This plate holds the inner ends of the pins on which two sprung wheels swing, back to back. Three fixed rods carry it.

Datum: the lowest rod's axis; x along the robot, y up.
- Rods, 7.93 mm: (0, 0) and (±52.35, 77.9). The plate slides on over them, against 12 mm shoulders.
- Pivot pins, 7.93 mm, ground: (±10.5, 26.7) and (±32.6, 56.0). These must be held fast and square.

There is 6 mm between the shoulders and the moving links' room. A hard landing puts up to 270 N on a hole, in the plate's plane. A cover lies at y = 95, and the wheel units swing beyond x = ±70; 20 mm below the datum is free. Two plates a year, for indoor use.

The forces are small: 270 N on an 8 × 6 mm seat is under 6 MPa. What matters is that four pins stay parallel and tight. So I fill the 6 mm available with 6061-T6 plate, laser-cut and then reamed.

The pin holes are 7.90 mm, a 0.03 mm press on the ground pins. The three rod holes are 8.00 mm, which leaves 0.07 mm for the plate to slide on. All seven have a 0.4 mm lead-in on both faces, so it doesn't matter from which side a pin is pressed.

The outline is 120 mm wide at the top, from y = 47 to 89, and narrows to 32 mm at y = −9. That follows the holes and leaves out metal that carries nothing. The least metal beside a hole is about 3.6 mm, at the upper rods. Corners are rounded to 5 mm. The plate is symmetrical, so one drawing serves both sides of the robot.

The model, in FreeCAD:

```python
"""Near pod inner plate. The origin is at x = 11, y = 95 from the brief's datum, so the lowest rod's hole is at (-11, -95); x and y run as in the brief."""

import FreeCAD as App
import Part
from FreeCAD import Vector


def polar(radius, angle):
    return turned(Vector(radius, 0, 0), angle)


def turned(point, angle):
    return App.Rotation(Vector(0, 0, 1), angle).multVec(point)


SHEET = 3
PLATE = 6
LEAD = 0.4
PRESS = 0.03
SIDES = (-1, 1)
TOP = 246  # covers and straps above the carpet
DECK = TOP - SHEET
WHEEL_D = 140
AXLE_Z = WHEEL_D / 2
AXLES = {"near": (-28, 1), "middle": (340, -1)}
LEAN = 48
KNUCKLES_AT = (Vector(111, 21, 0), Vector(104, -15, 0))
LINK = 100
LINK_ANGLE = 22
DROOP = {"near": 5, "middle": 5}
KNUCKLES = [turned(knuckle, LEAN) for knuckle in KNUCKLES_AT]
PIVOTS = [knuckle + polar(LINK, LINK_ANGLE) for knuckle in KNUCKLES]
PIN_D = 8
PIN_PLAY = 0.07
PIN_SEAT = PIN_D - PIN_PLAY - PRESS  # the pins are pressed right through their plates, and flanged screws close their ends
DAMPER_ARM = 29.5
DAMPER_ANGLE = 127
DAMPER_TOPS = {axle: PIVOTS[0] + polar(DAMPER_ARM, DAMPER_ANGLE + droop) for axle, droop in DROOP.items()}
NEAR_POD_Y = (AXLES["near"][0] + AXLES["middle"][0]) / 2


def side_view(axle, point):
    y, toward = AXLES[axle]
    return Vector(y + toward * point.x, AXLE_Z + point.y, 0)


pod = {
    "cover": (86, 248),
    "axles": ("near", "middle"),
    "rods": [side_view("near", DAMPER_TOPS["near"]), side_view("middle", DAMPER_TOPS["middle"]), Vector(NEAR_POD_Y, 148, 0)],
    "inner": [(96, 237), (96, 195), (140, 139), (172, 139), (216, 195), (216, 237)],
}
pod["middle"] = sum(pod["cover"]) / 2
pod["pins"] = [side_view(axle, pivot) for axle in pod["axles"] for pivot in PIVOTS]
pod["origin"] = Vector(pod["middle"], DECK, 0)


def through(shape, diameter, points, thickness):
    """Holes through a plate that lies evenly about z = 0."""
    return shape.cut([Part.makeCylinder(diameter / 2, thickness, Vector(p.x, p.y, -thickness / 2)) for p in points])


def mouths(shape, diameter, points, thickness, size=LEAD):
    return shape.cut([
        Part.makeCone(diameter / 2 + size, diameter / 2, size, Vector(p.x, p.y, way * thickness / 2), Vector(0, 0, -way))
        for p in points for way in SIDES
    ])


def seats(shape, diameter, points, thickness):
    """Reamed holes through a plate, with a lead-in on both faces."""
    return mouths(through(shape, diameter, points, thickness), diameter, points, thickness)


def cornered(points, thickness, radius, origin):
    corners = [Vector(x, y, -thickness / 2) - origin for x, y in points]
    outline = Part.makePolygon(corners + corners[:1])
    block = Part.Face(outline).extrude(Vector(0, 0, thickness))
    return block.makeFillet(radius, [e for e in block.Edges if e.BoundBox.ZLength > thickness / 2])


plate = cornered(pod["inner"], PLATE, 5, pod["origin"])
plate = seats(plate, PIN_SEAT, [point - pod["origin"] for point in pod["pins"]], PLATE)
plate = seats(plate, PIN_D, [point - pod["origin"] for point in pod["rods"]], PLATE)

result = plate
Part.show(result)
```
